- Swivelling holder for the front roller of a robot vacuum.
- Datum: swivel axis; x forward, z from the floor.
- Chassis: a round well, open below at z 9, 46.7 wide at z 28 and a little wider lower down, with its roof at z 31. A socket above the roof guides a 4 mm steel stem, which has to be fixed in this part.
- Roller: barrel-shaped, 24 mm across and 19 wide, fast on a 2 x 30 steel pin. The pin's axis is at z 12, 6.5 behind the swivel axis, and the pin turns in this part.
- Load: about 3 N rolling, and up to 30 N when someone presses hard on the keys above it.
- Hair and grit come up from the floor. The well should stay covered whichever way the roller points.
- No grease; 50,000 a year.

The steel pin turns dry in this part, and the part itself turns against the well's roof, so acetal is the natural choice.

A round cup fills the well at every angle. It is 45.3 mm across at its rim, which leaves 0.7 mm at the tightest place. Below, it narrows to a hood about 31 mm wide round the roller and ends level with the underside at z 9. Walls are mostly about 1.4 mm.

The roller's room leaves 0.8 mm in front and behind, 0.4 at the sides and 0.7 above: enough to turn freely and little for hair to enter. Beside it the hood is solid, so each end of the pin bears on some 5 mm. At 30 N that is 30 / (2 × 2 × 5) = 1.5 MPa.

The stem is pressed 5.3 mm deep into an 8.4 mm boss, down onto a shoulder. The boss's top, at z 30.9, takes the thrust on the roof.

The part in CadQuery (millimetres):

```python
"""Caster cup."""

import cadquery as cq

DRAFT = 1
DEEP_DRAFT = 0.5
COVE = 0.8
FAR = 200
PIN_PASS = 2.25
CASTER_ROOF_Z = 31
CASTER_D = 45
TRAIL = 6.5
ROLLER_D = 24
ROLLER_W = 19
HOOD_D = 31.6
HOOD_Z = 9
STEM_D = 4
STEM_Z = 26.6


def lofted(*sections):
    """A ruled loft through circles, each given as x, diameter and z."""
    wires = [cq.Wire.makeCircle(d / 2, cq.Vector(x, 0, z), cq.Vector(0, 0, 1)) for x, d, z in sections]
    return cq.Workplane(obj=cq.Solid.makeLoft(wires, True))


def roller_room(wall=0):
    floor, roof = HOOD_Z + wall - 1, ROLLER_D + 0.7 + wall
    outline = (
        cq.Sketch()
        .rect(ROLLER_D + 1.6 + 2 * wall, ROLLER_W + 0.8 + 2 * wall)
        .vertices()
        .fillet(4.5 + wall)
    )
    return (
        cq.Workplane("XY", origin=(-TRAIL, 0, floor))
        .placeSketch(outline)
        .extrude(roof - floor, taper=DEEP_DRAFT)
        .faces(">Z")
        .edges()
        .fillet(COVE + wall)
    )


rim_z, top = 21, CASTER_ROOF_Z - 3
cup = lofted((-TRAIL, HOOD_D - 0.6, HOOD_Z), (-TRAIL, HOOD_D, 15), (0, CASTER_D, rim_z), (0, CASTER_D + 0.3, top))

knee = [(-0.8, CASTER_D - 4.6, rim_z + 0.2), (-0.2, CASTER_D - 3.4, rim_z + 1), (0, CASTER_D - 2.9, rim_z + 2)]  # inside, the cone turns into the rim by steps
web = (
    cq.Workplane("XY", origin=(-(CASTER_D + TRAIL) / 2, 0, HOOD_Z))
    .rect(CASTER_D - TRAIL, 18)
    .extrude(ROLLER_D + 2.1 - HOOD_Z, taper=DRAFT)
)
cavity = (
    lofted((-TRAIL, HOOD_D - 3, 14.6), (-TRAIL, HOOD_D - 2.8, 16), *knee, (0, CASTER_D - 2.6, top + 1))
    .cut(roller_room(1.4))
    .cut(web)
)
post = (
    cq.Workplane("XY", origin=(0, 0, ROLLER_D + 1))
    .circle((STEM_D + 4.4) / 2)
    .extrude(CASTER_ROOF_Z - 0.1 - (ROLLER_D + 1), taper=DRAFT)
)
cup = (
    cup.cut(cavity)
    .union(post)
    .edges(cq.selectors.NearestToPointSelector((0, 0, ROLLER_D + 2.1)))
    .fillet(COVE)
)

# the stem is pressed down onto a shoulder
bore_r = (STEM_D - 0.08) / 2
bore = (
    cq.Workplane("XZ")
    .polyline([
        (0, ROLLER_D),
        (1, ROLLER_D),
        (1, STEM_Z - 1),
        (bore_r, STEM_Z - 1),
        (bore_r, CASTER_ROOF_Z - 0.4),
        (bore_r + 0.3, CASTER_ROOF_Z - 0.1),
        (bore_r + 0.3, CASTER_ROOF_Z),
        (0, CASTER_ROOF_Z),
    ])
    .close()
    .revolve(360, (0, 0), (0, 1))
)
pin = (
    cq.Workplane("XZ")
    .center(-TRAIL, ROLLER_D / 2)
    .circle(PIN_PASS / 2)
    .extrude(FAR / 8, both=True)
)

result = cup.cut(bore).cut(roller_room()).cut(pin)
```
